Between the hinge and the handle of a folding grabber runs a straight shaft member, and everything is measured along it from the hinge's axis. A socket for a 13 mm square with 3 mm corners holds it from 20 to 46 mm, with a 3.2 mm blind rivet from the right at 35 mm; the handle clasps the same square from 221 mm to its end at 258 mm, with 5.8 mm bosses straight across its centre at 232 and 251 mm. A 1 mm wire rope runs inside, 4.3 mm above the centre line, and 10 N hangs at the jaws, 395 mm beyond the hinge. It must not rust, should be light, and 200,000 a year are needed.

The greatest bending is where the tube leaves the handle, about 221 mm from the hinge: 10 × 616 = 6,160 N mm. A 1.2 mm wall gives a section modulus of about 174 mm³ and so 35 MPa, which 6063-T6 aluminium carries with plenty in hand. The bore is 10.6 mm, so the top of the rope clears the wall by 0.5 mm.

An extrusion gives the square and its round corners in one pass. It is sawn to 238 mm, drilled in a jig and anodised against weather and wear.

The two cross holes are 6 mm, for the 5.8 mm bosses. They lie at mid-height, where a hanging weight stresses the walls least, and the rope passes above the bosses. The rivet needs only one 3.3 mm hole, in the right wall. The ends are deburred so that they can't cut the rope.

CAD program (CadQuery, mm):

```python
"""Rear tube."""

import cadquery as cq

GRIP_X = 243
TUBE, TUBE_R = 13, 3
TUBE_WALL = 1.2
TUBE_HOLE_D = 6
TUBE_START = 20
TUBE_RIVET_X = 35
TUBE_RIVET_HOLE = 3.3
GRIP_TUBE_X = 15
FERRULE_SCREW_X = -11
BARREL_SCREW_X = 8
BORE, BORE_R = TUBE - 2 * TUBE_WALL, TUBE_R - TUBE_WALL
REAR_TUBE = (GRIP_X + GRIP_TUBE_X, [(GRIP_X + FERRULE_SCREW_X, 0), (GRIP_X + BARREL_SCREW_X, 0)])


def hole(points, d, z0, z1):
    """A plain hole from z0 up to z1, at each of the points."""
    return cq.Workplane("XY", origin=(0, 0, z0)).pushPoints(points).circle(d / 2).extrude(z1 - z0)


def rounded_bar(size, radius, end):
    """A square bar with rounded corners, from the tube's start to its end."""
    return (
        cq.Workplane("YZ", origin=(TUBE_START, 0, 0))
        .rect(size, size)
        .extrude(end - TUBE_START)
        .edges("|X")
        .fillet(radius)
    )


def make_tube(end, screws):
    """Measured from the hinge. A rivet holds the hinge end, screw bosses the other."""
    return (
        rounded_bar(TUBE, TUBE_R, end)
        .cut(rounded_bar(BORE, BORE_R, end))
        .cut(hole(screws, TUBE_HOLE_D, -TUBE, TUBE))
        .cut(hole([(TUBE_RIVET_X, 0)], TUBE_RIVET_HOLE, -TUBE, 0))
    )


result = make_tube(*REAR_TUBE)
```
